At the front of a cargo bed stands a frame that holds tall loads and the rider's back pad. Its two feet stand on steel strips, 458 mm either side of the middle. Heights count from there.

Side rails of 38 mm tube meet it at 242 mm, and a 22 mm crossbar joins its sides at 370 mm. The back pad sits above the crossbar and should reach to about 620 mm. A seat 850 mm wide folds through between the sides, up to 320 mm high. Lashings or the rider may pull or push with 500 N at the top, along the vehicle. The frame is exposed to weather and knocks, and 3,000 are needed a year.

One bent tube makes both legs and the top without a joint. I take S235 round tube, 38 x 1.5 mm, the same diameter as the side rails.

The rails brace the legs at 242 mm, so the free height is 400 mm. 500 N there gives 200 N·m; over 1,510 mm³ that is 132 MPa, even if a single leg takes it all.

The legs rise straight to about 420 mm, so the crossbar meets straight tube. Sloping shoulders then lead to a level top, its centreline 642 mm up, which leaves its underside at 623 mm for the pad. Between the legs 878 mm is clear, 14 mm more than the seat on each side.

All four bends have an 80 mm centreline radius, just over two diameters, and are made over a mandrel so that the thin wall does not buckle. The hoop is powder-coated black after welding.

The part in CadQuery (millimetres):

```python
"""Hoop, lying flat: heights run along y from the feet, and x counts from the middle."""

import cadquery as cq

THIN = 1.5
RAIL_D = 38
RAIL_R = 80
RAIL_X = 458
HOOP_H = 642
SHOULDER_H = 452
CROWN_X = 298
HOOP_PATH = [(-RAIL_X, 0), (-RAIL_X, SHOULDER_H), (-CROWN_X, HOOP_H), (CROWN_X, HOOP_H), (RAIL_X, SHOULDER_H), (RAIL_X, 0)]

path = cq.Wire.makePolygon([cq.Vector(x, y, 0) for x, y in HOOP_PATH]).fillet(RAIL_R)

result = (
    cq.Workplane("ZX", origin=(-RAIL_X, 0, 0))
    .circle(RAIL_D / 2)
    .circle(RAIL_D / 2 - THIN)
    .sweep(path, transition="transformed")
)
```
